- Links a crank to a sliding crosshead that compresses a strong spring.
- Datum: the crank pin's axis. The crosshead pin's axis is 410 mm away, and this distance is set at assembly.
- Each pin runs in a steel eye with an M16 thread that faces the other eye. The thread's mouth is 64 mm from the pin's axis, and it is 32 mm deep.
- An M16 thin nut, 8 mm high, locks each eye.
- Pull: 3.1 to 17.6 kN in every cycle, 3,000 cycles. The rod swings 6.3° each way.
- Inside a cabinet where damp may condense.
- 200 a year.

The eyes already hold the bearings, so what remains is a tie with a thread at each end. A one-piece rod with forged eyes would fix the length, and here it must be set at assembly.

I use a straight 42CrMo4 bar of 16, threaded M16 at both ends and zinc plated. At 338 long, each end stops 36 from its pin. That puts 28 of thread in each eye and leaves 4 before the thread runs out, for adjustment.

The thread is the weakest section: 17.6 kN over 157 mm² is 112 MPa. This is modest for tempered alloy steel, and leaves room for shock and for the notch of the thread over 3,000 cycles. A chamfer of 1 at both ends starts the thread cleanly.

The part in OpenSCAD (millimetres):

```openscad
// Connecting rod. Z = 0 is its end at the crank, 36 from the crank pin's axis; Z points to the crosshead.

$fn = 96;

rod_d = 16;
rod_setback = 36;
connecting_rod = 410;  // between the axes of the crank pin and the crosshead pin
chamfer = 1;

length = connecting_rod - 2 * rod_setback;

module chamfered_rod(d, h, c) {
    rotate_extrude()
        polygon([
            [0, 0],
            [d / 2 - c, 0],
            [d / 2, c],
            [d / 2, h - c],
            [d / 2 - c, h],
            [0, h]
        ]);
}

chamfered_rod(rod_d, length, chamfer);
```
